This platform carries a wafer turntable and rises 3 mm on four rollers. The datum is the turning axis at the platform's top face, z 0.

- Bearing: 20 x 36 x 8 mm, its split outer ring clamped from above.
- Motor and encoder: on top, 8 mm wide, at radius 28, 45 and 90 degrees from x; M2 screws.
- Rollers: centres at x ±42.75, y ±20, z -3, on axles with M2 screws.
- Guides: 4 mm shafts at x ±34, y 12, in ball bushes 8 x 12 mm that are bonded in after levelling.
- Earth contact at x -33, y 0, with its wire. Cables gather in a clip, which is screwed on at x -30, y 28.5 and holds them at y 35; they must stay below z 2.5.
- Room: within x ±40 and in front to y -25. A crossbar passes below, behind y 25.5, up to z -6.5.
- Load 3 N; 1e-6 mbar, bake 80 °C. The screws in the platform are bought vented, for blind threads. 20 a year.

An 8 mm bearing and a crossbar below leave little height. The platform is milled from aluminium, 79 x 56 x 9.5 mm, which clears the sides by 0.5 mm.

The bearing's seat is 7.9 mm deep, so the outer ring stands 0.1 mm proud and the clamp grips it instead of the deck. A ledge 3 mm wide and 1.6 mm thick supports it.

Behind y 24.5 the underside is cut away by 3.5 mm, which clears the crossbar at every height. The bushes' holes are 8.1 mm wide: this play lets the platform be levelled while the adhesive is wet.

A step, 3 mm below the deck at the left rear, takes the cable clip, and a groove 1.5 mm wide leads the earth wire to it. Bearing seat, step and groove are all cut from above in one set-up, so the seat is square to the deck that carries the drives. The side threads for the axles follow.

The model, in build123d:

```python
"""Platform. The deck is z = 0."""

from math import atan, cos, degrees, hypot, radians, sin
from build123d import *

PITCH = {2: 0.4, 3: 0.5, 4: 0.7, 6: 1}
M2_DEEP = 5
FLOAT = 0.5
MOTOR_SCREW = 6.5
ENCODER_SCREW = 4.5
WIRE_WAY, PAIR_WAY = 2.5, 1.5  # widths of wire grooves; the earth wire's groove has the second
UPPER_T = 9.5
WEDGE_TRAVEL, SLOPE = 10, 0.3
LIFT = WEDGE_TRAVEL * SLOPE
WHEEL_Y = 20
WHEEL_Z = 12
TIE_D = 5
TIE_Y = 28
PLATFORM_W, PLATFORM_FRONT, PLATFORM_BACK, PLATFORM_T, PLATFORM_R, DECK = 79, -24, 32, 9.5, 1.5, 15
TIE_ROOM_Y, TIE_ROOM = TIE_Y - TIE_D / 2 - 1, LIFT + FLOAT
PILLARS = [(-34, 12), (34, 12)]
LIFT_BUSH_SEAT = 8.1
DECK_CLIP, STEP_X, STEP_DEEP = (-30, 28.5), -9, 3  # the turntable's leads gather in a clip on a step, below the deck and away from the chuck
STEP_T = PLATFORM_T - STEP_DEEP - TIE_ROOM
DECK_STEP = [(STEP_X, TIE_ROOM_Y, 3.5), (STEP_X, PLATFORM_BACK + 8, 0), (-PLATFORM_W / 2 - 8, PLATFORM_BACK + 8, 0), (-PLATFORM_W / 2 - 8, TIE_ROOM_Y, 0)]
BEARING_OD = 36
BEARING_B = 8
PINCH = 0.1
SEAT_D = 30
CLAMP_R = 20.75
CLAMP_SCREWS = 8
AXLE_THREAD = 6
TRACK_R = 28
TURN_MOTOR = 45
TURN_ENCODER = 90
WIPER_X = -33
WIPER_LUG, WIPER_LUG_W = 6, 2  # the earth wire is soldered under it on the bench, with tin-silver, and the flux is washed off
EARTH_WAY = [*[(x, WIPER_LUG - WIPER_LUG_W / 2) for x in (WIPER_X - WIPER_LUG_W, -27)], (-18, TIE_ROOM_Y + PAIR_WAY)]  # that wire's groove
DOWN = (Align.CENTER, Align.CENTER, Align.MAX)


def polar(r, angles):
    return [(r * cos(radians(a)), r * sin(radians(a))) for a in angles]


TURN_UNIT_HOLES = [polar(hypot(TRACK_R, d), [a + s * degrees(atan(d / TRACK_R))])[0]
                   for d, a in ((MOTOR_SCREW, TURN_MOTOR), (ENCODER_SCREW, TURN_ENCODER)) for s in (-1, 1)]
CLAMP_HOLES = polar(CLAMP_R, [360 * (k + 0.5) / CLAMP_SCREWS for k in range(CLAMP_SCREWS)])


def rounded(corners):
    """Sketches a polygon from corners (x, y, radius)."""
    Polygon(*[c[:2] for c in corners], align=None)
    for x, y, r in corners:
        if r:
            fillet(vertices().sort_by_distance((x, y, 0))[0], r)


def level(z, points):
    return Locations(*[(x, y, z) for x, y in points])


def facing(way, points):
    """Places on a face that looks that way."""
    return Locations(*[Plane(p, z_dir=way) for p in points])


def bore(d, depth):
    Cylinder(d / 2, depth, align=DOWN, mode=Mode.SUBTRACT)


def tapped(m, depth):
    """A blind thread, drilled three pitches deeper."""
    bore(m, depth)
    bore(m - PITCH[m], depth + 3 * PITCH[m])


def wire_way(z, points, width=WIRE_WAY):
    """A groove with its floor at z."""
    with BuildSketch(Plane.XY.offset(z)) as way:
        for a, b in zip(points, points[1:]):
            SlotCenterPoint((Vector(a) + b) / 2, b, width)
    extrude(way.sketch, UPPER_T, mode=Mode.SUBTRACT)


with BuildPart() as platform:
    with BuildSketch(), Locations((0, (PLATFORM_FRONT + PLATFORM_BACK) / 2)):
        RectangleRounded(PLATFORM_W, PLATFORM_BACK - PLATFORM_FRONT, PLATFORM_R)
    extrude(amount=-PLATFORM_T)
    with Locations((0, TIE_ROOM_Y, -PLATFORM_T)):
        Box(PLATFORM_W, PLATFORM_BACK, TIE_ROOM, align=(Align.CENTER, Align.MIN, Align.MIN), mode=Mode.SUBTRACT)
    bore(BEARING_OD, BEARING_B - PINCH)
    bore(SEAT_D, PLATFORM_T)
    with Locations(*PILLARS):
        bore(LIFT_BUSH_SEAT, PLATFORM_T)
    with Locations(*CLAMP_HOLES, *TURN_UNIT_HOLES, (WIPER_X, 0)):
        tapped(2, M2_DEEP)
    with BuildSketch():
        rounded(DECK_STEP)
    extrude(amount=-STEP_DEEP, mode=Mode.SUBTRACT)
    wire_way(-PAIR_WAY, EARTH_WAY, PAIR_WAY)
    with level(-STEP_DEEP, [DECK_CLIP]):
        tapped(2, STEP_T)
    for s in (-1, 1):
        with facing((s, 0, 0), [(s * PLATFORM_W / 2, y, WHEEL_Z - DECK) for y in (-WHEEL_Y, WHEEL_Y)]):
            tapped(2, AXLE_THREAD)

result = platform.part
```
